Three of these stand on a swinging 6 mm plate and hold a sheet-steel belt guard off it, which makes 900 a year. The guard is 1.5 mm thick and its outer face must lie 61 mm above the plate; an M6 screw 16 mm long comes through the plate from behind, and one 12 mm long through the guard, both on the post's axis. The moving belt passes 9.8 mm from the axis of the nearest post, and a hand or branch may push the guard sideways with 100 N, among dust and wet grass.

The length follows from the guard: 61 less 1.5 gives 59.5 mm. The diameter is my choice, and the belt limits it. At 14 mm the nearest post clears the belt by 2.8 mm and still has 4 mm of wall round an M6 thread.

If one post takes the whole 100 N at its top, its foot sees 6 N m. A screw tightened to 5 kN holds the whole 14 mm face down until about 11 N m, so the post stands without a weld and can be replaced.

Both ends are tapped, with holes 14 mm deep. The screws reach 10 and 10.5 mm in, so neither one bottoms. As both ends are alike, the post fits either way up. It is sawn from S235 round bar, drilled, tapped and zinc plated.

CAD program (CadQuery, mm):

```python
"""Guard post."""

import cadquery as cq

GUARD_RISE = 61
CASE_T = 3.3
CASE_STEP = 9
SHELF_Z = 283.5
DRIVE_GUARD_TOP = 376

POST_LENGTHS = {"inner": GUARD_RISE - 1.5, "outer": GUARD_RISE - CASE_T, "short": GUARD_RISE - CASE_T - CASE_STEP,
                "bay": DRIVE_GUARD_TOP - SHELF_Z}
kind = "inner"

h = POST_LENGTHS[kind]
post = cq.Workplane("XY").circle(7).extrude(h)
bottom_bore = cq.Workplane("XY").circle(3).extrude(14)
top_bore = cq.Workplane("XY").workplane(offset=h - 14).circle(3).extrude(14)

result = post.cut(bottom_bore).cut(top_bore)
```
